Inside the fork of a handbrake lever, a pawl rocks on a pin and must stay in line with a fixed row of teeth. One spacer on each side of the pawl keeps it there.

- Pin: 8 mm.
- Fork: 19.05 mm between inner faces, varying by 0.3 mm either way.
- Pawl: 3.42 mm thick, to be centred in the fork. Even the narrowest fork must not pinch it.
- The teeth's tips pass 10.3 mm from the pin's axis, in the same plane as the pawl; they are 4.76 mm thick.
- Side forces are small; the motion is a rock of up to 16°.
- Temperature -30 to 80 °C, some grease.
- 240,000 a year, two in each lever.

A plain sleeve does this, and it should cost next to nothing: moulded acetal, which slides on steel without care.

The length comes from the fork. Half its width less half the pawl is 7.8 mm; I take off 0.4 mm, which leaves 7.4 mm. The two sleeves and the pawl then have 0.8 mm of end play, and 0.5 mm in the narrowest fork.

The sleeve reaches into the teeth's plane, so its diameter matters. At 13 mm it passes the tips by 3.8 mm and still gives the pawl a broad face to lean on. The bore is 8.2 mm, free on the pin, with a wall of about 2.4 mm.

Outside and bore both have 0.6° of draft from the wide end, so the part leaves a simple two-plate mould with a plain core pin.

CAD program (CadQuery, mm):

```python
"""Pawl spacer. Two of them centre the pawl on the sector; they pass outside the teeth."""

from math import radians, tan
import cadquery as cq

TUBE_D = 19.05
GAP = TUBE_D / 2  # from the middle to each cheek
PAWL_PIN = (8, 6.5, 13, 9.5)
SPACER_D = 13
PAWL_PLAY = 0.4  # at each side, so that a narrow fork cannot pinch the pawl
PLAY = 0.2
PAWL_T = 3.42  # thinner than the sector, to allow for its side play
DRAFT = tan(radians(0.6))

bore, rim, long = (PAWL_PIN[0] + PLAY) / 2, SPACER_D / 2, GAP - PAWL_T / 2 - PAWL_PLAY

result = (
    cq.Workplane("XZ")
    .polyline([(bore, 0), (rim, 0), (rim - long * DRAFT, long), (bore + long * DRAFT, long)])
    .close()
    .revolve(360, (0, 0, 0), (0, 1, 0))
)
```
